Background: a robot vacuum is driven by a small round turret that swivels in a well in its underside. The turret is open below and needs closing, so that its axle stays in and hair stays out.

Datum: the point on the floor under the swivel axis; x runs along the axle.
- Turret rim: 39.2 mm across, at z 6.3. It turns inside a well of 20.7 mm radius.
- Two bosses for 2.3 mm screws at (0, ±13).
- Axle: 2 mm, at z 9. It lies in slots 2.2 mm wide, open below, in walls at x ±8.4.
- Wheels: 18 mm across, 4.8 mm wide, at x ±13; they must reach the floor.
- A gear 10.8 mm across turns on the axle between x 2.4 and 5.3.
- At least 1.5 mm clear of the floor.
- The floor pushes the axle up, so only the wheelset's own weight rests here when the robot is lifted.
- 200,000 a year.

Nothing presses hard on this plate, so plain ABS will do, moulded flat at 1.3 mm thick and to the turret's own diameter.

The gear settles the odd shape. Its lowest tooth is at 9 − 5.4 = 3.6 mm, below the plate, so a local bulge drops round it. The pocket floor lies at 3.2 mm and the underside at 2.1 mm, which keeps 0.4 mm to the gear and 2.1 mm to the floor.

Two windows of 6 × 18.4 mm let the wheels through with 0.6 mm at each side. That keeps lumps out, though single hairs can still get in.

Two small tongues rise into the open axle slots and stop at 7.8 mm, 0.2 mm under the axle. They catch it when the robot is picked up and don't rub while it rolls. Two 2.6 mm holes take the screws, so the wheels can be reached for cleaning.

The model, in build123d:

```python
"""Turret cover."""

import math
from build123d import *

DRAFT = 0.8
SMALL, LARGE = 2.3, 2.6  # self-tapping screws
CLEAR = {SMALL: 2.6, LARGE: 2.9}
BASE_Z = 5  # ground clearance
TURRET_R = 19.6
TURRET_WALL = 1.3
TURRET_SCREWS = [(0, 13), (0, -13)]
CHEEK_X = 8.4  # the two walls that carry the axle
WHEEL_D = 18
WHEEL_W = 4.8
TRACK = 26
AXLE_Z = WHEEL_D / 2
SHAFT_D = 2
RUNNING_BORE = 2.2
MODULE = 0.5
BEVEL_TEETH = 14
UP = (Align.CENTER, Align.CENTER, Align.MIN)
CUT = Mode.SUBTRACT


def rectangle(size, at=(0, 0), corner=0, grow=0, turn=0):
    with BuildSketch() as sketch:
        with Locations(at):
            if corner:
                RectangleRounded(size[0] + 2 * grow, size[1] + 2 * grow, corner + grow, rotation=turn)
            else:
                Rectangle(size[0] + 2 * grow, size[1] + 2 * grow, rotation=turn)
    return sketch.sketch


def prism(sketch, z0, z1, draft=DRAFT, mode=Mode.ADD):
    """Extrudes a sketch from z0 to z1, up or down, narrowing by the draft."""
    solids = []
    for face in sketch.faces():
        solid = Solid.extrude(face, (0, 0, abs(z1 - z0)))
        if draft:
            solid = solid.draft([f for f in solid.faces() if abs(f.normal_at().Z) < 0.5], Plane.XY, draft)
        solids.append((solid if z1 > z0 else solid.mirror(Plane.XY)).moved(Pos(0, 0, z0)))
    add(solids, mode=mode)


def post(d, z0, z1, at=((0, 0),), draft=DRAFT, mode=Mode.ADD):
    """Round posts or holes, d across at z0 and narrowing by the draft toward z1."""
    high = abs(z1 - z0)
    radii = (d / 2, d / 2 - high * math.tan(math.radians(draft)))
    with Locations(*[(x, y, min(z0, z1)) for x, y in at]):
        if draft:
            Cone(*radii[:: 1 if z1 > z0 else -1], high, align=UP, mode=mode)
        else:
            Cylinder(d / 2, high, align=UP, mode=mode)


def bore(d, z0, z1, at=((0, 0),), lead=0):
    """Plain holes from z0 to z1, with a lead-in at z0."""
    post(d, z0, z1, at, 0, CUT)
    if lead:
        post(d + 2 * lead, z0, z0 + math.copysign(1.5 * lead, z1 - z0), at, 45, CUT)


TURRET_FOOT_Z = BASE_Z + TURRET_WALL
WHEEL_SLOTS = [(s * TRACK / 2, 0) for s in (1, -1)]

crown = (MODULE * BEVEL_TEETH / 2 + 0.35, 0)
with BuildPart() as cover:
    post(2 * TURRET_R, BASE_Z, TURRET_FOOT_Z, draft=0)
    prism(rectangle((6.6, 12.8), crown, 1.6), BASE_Z, 2.1, 3)  # bulge under the crown wheel
    prism(rectangle((4.2, 10.4), crown, 0.5), TURRET_FOOT_Z, 3.2, 3, CUT)
    for at in WHEEL_SLOTS:
        prism(rectangle((WHEEL_W + 1.2, WHEEL_D + 0.4), at, 1.5), BASE_Z, TURRET_FOOT_Z, 0, CUT)
    for x in (CHEEK_X, -CHEEK_X):  # tongues that shut the axle's bearings
        prism(rectangle((1.3, SHAFT_D), (x, 0)), TURRET_FOOT_Z, AXLE_Z - RUNNING_BORE / 2 - 0.1, 0)
    bore(CLEAR[SMALL], BASE_Z, TURRET_FOOT_Z, TURRET_SCREWS)

result = cover.part
```
